This servo gear wheel is driven by a hardened pinion of 15 teeth, module 0.5, profile shift +0.3, at 17.5 mm centres, must turn 3.67 times slower, and hands 1.28 N m to the shaft it sits on for a second at a time, about a quarter of that for long spells. That shaft is a hardened pinion whose end, from a thrust shim at z = 0, is an 11-tooth spline of module 0.7, shift +0.35, turned to 8.22 mm over the tips for 4 mm. The driving teeth span z = −0.5 to 4.3 mm, and a neighbouring gear's thrust shim overlaps the wheel's rim from z = 4.3 mm, toward which the shaft can float 0.15 mm; it runs in grease, and the maker needs 3,000 a year.

The ratio gives 55 teeth, and a shift of −0.3 balances the pinion's at 17.5 mm centres. The driving force is about 93 N. On a 4 mm face the flanks see about 940 MPa at the peak and half that in lasting use. Quenched and tempered 42CrMo4 takes this for short peaks, and spares hardening after cutting, with its distortion.

Because the steel stays machinable, the wheel is simply turned, broached and hobbed from pre-treated bar. The broached hole copies the pinion's teeth with 0.02 mm of play on the flanks, and is 8.20 mm over its largest diameter. The 8.22 mm spline therefore presses in on its tips, which centre the wheel, while eleven flanks carry the torque.

One face has a 120° countersink, 8.8 mm across, to guide the spline in under a hand press. The wheel fills the spline's 4 mm and lies 0.3 mm clear of the neighbouring shim, or 0.15 mm when the shaft has floated toward it. It is a plain disc without a hub, so blanks are quick to turn.

The model, in CadQuery:

```python
"""Second wheel."""

import math
import cadquery as cq


def polar(centre, length, angle):
    """The point at that length and angle from centre."""
    return centre[0] + length * math.cos(math.radians(angle)), centre[1] + length * math.sin(math.radians(angle))


LEAD_IN = 0.3  # chamfer at the mouths of seats and holes
STAGES = {1: (0.5, 10, 55, 0.4), 2: (0.5, 15, 55, 0.3), 3: (0.7, 11, 39, 0.35), 4: (1, 10, 32, 0.4)}
PRESSURE_ANGLE = 20
BACKLASH = 0.03  # taken off each tooth
SECOND_FACE = 4
SECOND_SEAT = 8.2
SPLINE_PLAY = 0.02
SOCKET_SINK = 120  # the wheels' holes are countersunk at this angle


def tip_d(module, teeth, shift):
    return module * (teeth + 2 + 2 * shift)


def root_d(module, teeth, shift):
    return module * (teeth - 2.5 + 2 * shift)


def pinion_of(stage):
    module, teeth, _, shift = STAGES[stage]
    return module, teeth, shift


def wheel_of(stage):
    module, _, teeth, shift = STAGES[stage]
    return module, teeth, -shift


def toothed(module, teeth, shift, thinner=BACKLASH, tip=None, root=None):
    """Involute teeth, the first on +X; tip and root are diameters."""
    alpha = math.radians(PRESSURE_ANGLE)
    base = module * teeth / 2 * math.cos(alpha)
    outer, inner = (tip or tip_d(module, teeth, shift)) / 2, (root or root_d(module, teeth, shift)) / 2
    at_pitch = (math.pi / 2 + 2 * shift * math.tan(alpha) - thinner / module) / teeth
    start = max(base, inner)

    def half(radius):
        roll = math.acos(min(base / radius, 1))
        return math.degrees(at_pitch + math.tan(alpha) - alpha - math.tan(roll) + roll)

    def spot(radius, middle, side):
        return polar((0, 0), radius, middle + side * half(radius))

    step = 360 / teeth
    flank = (start + outer) / 2
    outline = cq.Workplane("XY").moveTo(*spot(inner, 0, -1))
    for middle in (k * step for k in range(teeth)):
        if start > inner:
            outline = outline.lineTo(*spot(start, middle, -1))
        outline = (
            outline.threePointArc(spot(flank, middle, -1), spot(outer, middle, -1))
            .threePointArc(spot(outer, middle, 0), spot(outer, middle, 1))
            .threePointArc(spot(flank, middle, 1), spot(start, middle, 1))
        )
        if start > inner:
            outline = outline.lineTo(*spot(inner, middle, 1))
        outline = outline.threePointArc(polar((0, 0), inner, middle + step / 2), spot(inner, middle + step, -1))
    return outline.close()


def wheel_socket(stage, tip, play=SPLINE_PLAY):
    """The broached hole that takes the next stage's pinion, with play on flanks and roots."""
    return toothed(*pinion_of(stage + 1), thinner=BACKLASH - play, tip=tip, root=wheel_pilot(stage, play))


def wheel_pilot(stage, play=SPLINE_PLAY):
    """The drill that goes before the broach."""
    return round(root_d(*pinion_of(stage + 1)) + 0.1 + play, 1)


stage = 2
face = SECOND_FACE
seat = SECOND_SEAT

wheel = (
    toothed(*wheel_of(stage))
    .extrude(face)
    .cut(wheel_socket(stage, seat).extrude(face))
    .faces(">Z")
    .workplane(origin=(0, 0, face))  # lead-in for the pinion
    .cskHole(wheel_pilot(stage) - 0.2, seat + 2 * LEAD_IN, SOCKET_SINK)
)

result = wheel
```
